- With a padlock through it and the handle, this fixed part locks a switch at OFF.
- Datum: the handle shaft's axis, on the outer face of the box wall.
- The handle is a flat plate that turns parallel to the wall, its near face 16.2 mm away. At OFF its 10 mm padlock hole stands 50 mm from the shaft towards the cover and 8 mm towards the load end.
- Shackles are 6 to 8 mm thick and must pass behind this part too.
- The handle sweeps over this part through 100 degrees and must not touch it. Its first 26 degrees from OFF move nothing inside.
- A hook stick pulls the handle to ON by a 25 mm eye, and its hook needs the room behind that eye. At ON the eye stands 105 mm from the shaft towards the cover and 15 mm towards the load end.
- The cover's rim begins 64.5 mm from the shaft and stands 2.5 mm off the wall.
- Someone may heave on the locked handle with 200 N at 106 mm: 21 Nm / 50.6 mm = 420 N at the padlock, along the wall.
- Dry hall; 1,500 a year.

A padlock needs a second hole right behind the handle's, with room for the shackle behind that. A Z-shaped bracket gives both: a foot on the wall, a short leg, and a plate parallel to the handle that reaches out past the cover's front.

The plate's outer face is 15 mm from the wall, so the handle passes with 1.2 mm to spare. One degree of error in a fold moves the plate's end by 0.8 mm, so I have it gauged after welding and set if need be. Between the plate and the wall 12.5 mm stays open. An 8 mm shackle is thin enough to lie there, but over the wall it can't be got in: its free leg is straight for 20 mm or more, has to go through the holes nearly square, and meets the wall after 12.5 mm. So the lug's hole is 95 mm from the shaft, past the cover's front at 80.5 mm, where no wall stands behind it. It is also 30 mm to the line end's side of the shaft: straight out, the lug would lie behind the eye at ON and stop the stick's hook. At 30 mm the plate's 22 mm wide end stays 21 mm clear of the eye's hole.

The handle's hole has to move too. I ask its designer to put it, at OFF, 95 mm from the shaft towards the cover and 30 mm towards the line end, on an arm 22 mm wide. Without that the two holes don't meet and the switch can't be padlocked.

The hole is 10 mm like the handle's. With a 6 mm shackle the two can shift by 4 mm, or 2.3 degrees of handle, far inside the 26 that move nothing.

The leg stands 3.5 mm from the cover's rim, and the plate passes 10 mm outside it, so the cover can open. The bow of a closed padlock lies in front of the cover and has to be drawn out against the plate first. An 8 mm bow may still catch the cover's edge; to be tried.

I cut it from 2.5 mm DC01 by laser, fold it twice and weld the foot on. With the hole 99.6 mm from the shaft, the heave on the handle comes to 21.2 Nm / 99.6 mm = 213 N at the padlock. It pulls 37 mm to one side of the leg's middle and twists the leg by 7.9 Nm. Foot and leg are therefore 44 mm wide: 3 x 7,900 / (44 x 2.5²) = 86 MPa of shear, as hard on the steel as a pull of 150 MPa. A 22 mm leg would come to 270. DC01 may yield anywhere from 140 to 280 MPa, so the lug may give slightly; to be tested.

CAD program (CadQuery, mm):

```python
"""Padlock lug. Its hole meets the handle's at OFF only, and is sized for a shackle of 6 to 8.

Origin: the hole's axis, not the shaft's, level with the wall's outer face.
The shaft is 95 from it away from the cover, and 30 towards the load end.
-Z points away from the wall, -Y to the cover, -X to the load end.
"""

import cadquery as cq

BRACKET = 2.5
FOOT = 25
STAND_OFF = 16  # from the wall to the handle, less 0.2 of play
PADLOCK_D = 10
PADLOCK_W = 22  # the plate's end, round the hole
LEG_W = 44  # foot and leg, against twisting; the extra width is on the load end's side
LEG_AT = 34 + BRACKET / 2  # the leg's middle; the cover's rim begins at 30.5

m, z = BRACKET / 2, 1 - STAND_OFF + BRACKET / 2
radius = 1.5 * BRACKET  # of the strip's middle line
inner, outer = radius - m, radius + m

lug = (
    cq.Workplane("YZ", origin=(PADLOCK_W / 2 - LEG_W, 0, 0))
    .moveTo(LEG_AT + FOOT, 0)
    .hLineTo(LEG_AT + radius)
    .tangentArcPoint((-outer, -outer))
    .vLineTo(z + radius)
    .tangentArcPoint((-inner, -inner))
    .hLineTo(-PADLOCK_W / 2)
    .vLine(-BRACKET)
    .hLineTo(LEG_AT - radius)
    .tangentArcPoint((outer, outer))
    .vLineTo(-m - radius)
    .tangentArcPoint((inner, inner))
    .hLineTo(LEG_AT + FOOT)
    .close()
    .extrude(LEG_W)
)
# The plate narrows towards its end, to leave the stick's hook its room at ON
beside = [(-PADLOCK_W / 2, 6), (-35, 30), (-35, -13), (-PADLOCK_W / 2, -13)]
lug = lug.cut(cq.Workplane("XY").polyline(beside).close().extrude(-STAND_OFF))
lug = lug.cut(cq.Workplane("XY").circle(PADLOCK_D / 2).extrude(-STAND_OFF))

result = lug
```
